Inside a washbasin cabinet, the cupboard needs a bottom that carries 120 N with under 2 mm of sag in steam and the odd leak; 1,500 a year. From the cabinet's centre, at the level of the supporting rails' tops, the four posts' inner corners are at 179 mm sideways and 175 mm front and back, with corners rounded to 1.5 mm; side panels stand 205.75 mm out, side rails begin 199 mm out, the front rail spans 185 to 207 mm forward and the rear one 195 to 217 mm back. A sill closes the front, its top 18 mm up, with a lip that reaches back from 197 to 187 mm forward of centre and has its underside 9 mm up.

The bottom must finish level with the sill, so I use 18 mm moisture-resistant MDF. That thickness can be halved at the front: a rebate 10 mm long and 9 mm deep fits under the sill's lip and hides the cut edge. Resting on rails on all four sides, 18 mm sags far less than 2 mm under 120 N.

The board is 410 mm wide, which gives 6 mm of bearing on each side rail and 0.75 mm of play to each side panel. It runs back to the rear rail's far face.

Four notches clear the posts by 0.8 mm. Their inside corners keep the router cutter's 3.5 mm radius; with that play and the posts' rounded corners, the board still clears by about 0.3 mm, so nobody has to square them by hand. The rebate is cut first, then the outline is routed from sheet.

The part in CadQuery (millimetres):

```python
"""Floor."""

import cadquery as cq

WIDTH = 446
DEPTH = 438
POST = 44
HALF_X, HALF_Y = WIDTH / 2 - POST, DEPTH / 2 - POST  # the posts' inner faces
RAIL_T = 22
SET_BACK = 2
SIDE_X, RAIL_Y = WIDTH / 2 - SET_BACK - RAIL_T / 2, DEPTH / 2 - SET_BACK - RAIL_T / 2
FRONT_Y = SET_BACK - DEPTH / 2  # the sill's front face
FLOOR_T = 18
PANEL_T = 9
END_PLAY = 0.5
NOTCH_PLAY, NOTCH_R = 0.8, 3.5  # notches round the posts keep the cutter's radius
SILL_W, LAP = 30, 10  # the sill laps over the floor's edge
NOTCH_X, NOTCH_Y = HALF_X - NOTCH_PLAY, HALF_Y - NOTCH_PLAY
FLOOR_X, FLOOR_FRONT, FLOOR_REAR = SIDE_X - PANEL_T / 2 - END_PLAY, FRONT_Y + SILL_W - LAP, RAIL_Y + RAIL_T / 2

notches = (
    cq.Workplane("XY")
    .rarray(2 * NOTCH_X + 2 * POST, 2 * NOTCH_Y + 2 * POST, 2, 2)
    .rect(2 * POST, 2 * POST)
    .extrude(FLOOR_T)
)

# rebate under the sill
rebate = cq.Workplane("XY", origin=(0, FLOOR_FRONT, FLOOR_T / 2)).box(
    2 * HALF_X, LAP, FLOOR_T / 2, centered=(True, False, False)
)

result = (
    cq.Workplane("XY", origin=(0, FLOOR_FRONT, 0))
    .box(2 * FLOOR_X, FLOOR_REAR - FLOOR_FRONT, FLOOR_T, centered=(True, False, False))
    .cut(notches)
    .edges("|Z")
    .edges(cq.selectors.BoxSelector((-NOTCH_X - 1, -NOTCH_Y - 1, -1), (NOTCH_X + 1, NOTCH_Y + 1, FLOOR_T + 1)))
    .fillet(NOTCH_R)
    .cut(rebate)
)
```
